Two solenoid valves need a mount inside a tabletop air unit; one mount per unit, 5,000 a year.

Put the origin on the valves' flat back face (y = 0, y pointing away from them) and on the plane of the post tops (z = 0). The valves lie along x, one above the other, with axes at z = 9 and z = 27. Each is 40 mm long and 16 mm square, weighs 32 g and gives off 2.5 W. In its back face are two M3 threads, 5 mm deep, at x = 12 and 26.

Two plastic posts stand behind them at x = 12 and 26, y = 9, for 2.9 mm tapping screws driven from above. A pump head, a cylinder of 42 mm diameter along x, has its axis at y = 36, z = 18; keep clear of it.

Tubes are pushed onto the valves by hand after mounting, so it must not wobble.

Everything fastens to two planes at right angles, so one bend is enough. Galvanised sheet of 1.21 mm is stiff against the push of a tube and is not softened by the valves' heat. Laser cutting and one brake bend need no tool of their own.

The upright is 28 mm wide and 35 mm high. It backs both valves and carries four 3.4 mm holes for M3 screws driven from behind. The foot turns away from the valves, toward the posts, so its two screws can be reached from above.

The foot is 14 mm deep. Its holes at y = 9 leave 3.3 mm of metal to the edge, and the screw heads stay clear of the bend, which has a radius of 1.5 mm inside. At this height the round pump head has already curved away from the foot. The free corners of upright and foot are rounded by 2 mm.

CAD program (FreeCAD, mm):

```python
"""Valve bracket. An angle: the foot lies on z = 0 toward +y, and the valves sit on the face y = 0.

The constants give places in the air unit's own coordinates: take 16 from their y and 15 from their z to get the bracket's."""

import FreeCAD as App
import Part
from FreeCAD import Vector

CLEAR = 3.4
PUMP_AT = (34, 52, 33)  # where the motor meets the pump head; the axis lies along x
PORT_STEP = 9
SHEET = 1.21
BEND_R = 1.5
SOLENOID_Y = 8
SOLENOID_HALF = 8
SOLENOID_SCREWS = (12, 26)
SOLENOID_Z = (PUMP_AT[2] - PORT_STEP, PUMP_AT[2] + PORT_STEP)  # suction side, pressure side
BRACKET_X, BRACKET_FOOT, BRACKET_DEEP, BRACKET_TOP, BRACKET_HOLE_Y = (5, 33), 15, 14, 50, 25


def edges_at(shape, y, z):
    """The edges whose centre lies at this y and z."""
    return [e for e in shape.Edges if abs(e.CenterOfMass.y - y) < 1e-4 and abs(e.CenterOfMass.z - z) < 1e-4]


high = BRACKET_TOP - BRACKET_FOOT
angle = [(0, 0), (BRACKET_DEEP, 0), (BRACKET_DEEP, SHEET), (SHEET, SHEET), (SHEET, high), (0, high), (0, 0)]
profile = Part.Face(Part.makePolygon([Vector(BRACKET_X[0], y, z) for y, z in angle]))
part = profile.extrude(Vector(BRACKET_X[1] - BRACKET_X[0], 0, 0))
part = part.makeFillet(BEND_R, edges_at(part, SHEET, SHEET))
part = part.makeFillet(BEND_R + SHEET, edges_at(part, 0, 0))
part = part.makeFillet(2, edges_at(part, SHEET / 2, high) + edges_at(part, BRACKET_DEEP, SHEET / 2))

holes = []
for x in SOLENOID_SCREWS:
    foot_y = BRACKET_HOLE_Y - SOLENOID_Y - SOLENOID_HALF
    holes.append(Part.makeCylinder(CLEAR / 2, 4 * SHEET, Vector(x, foot_y, -2 * SHEET)))
    for z in SOLENOID_Z:
        holes.append(Part.makeCylinder(CLEAR / 2, 4 * SHEET, Vector(x, -2 * SHEET, z - BRACKET_FOOT), Vector(0, 1, 0)))

result = part.cut(holes)
Part.show(result)
```
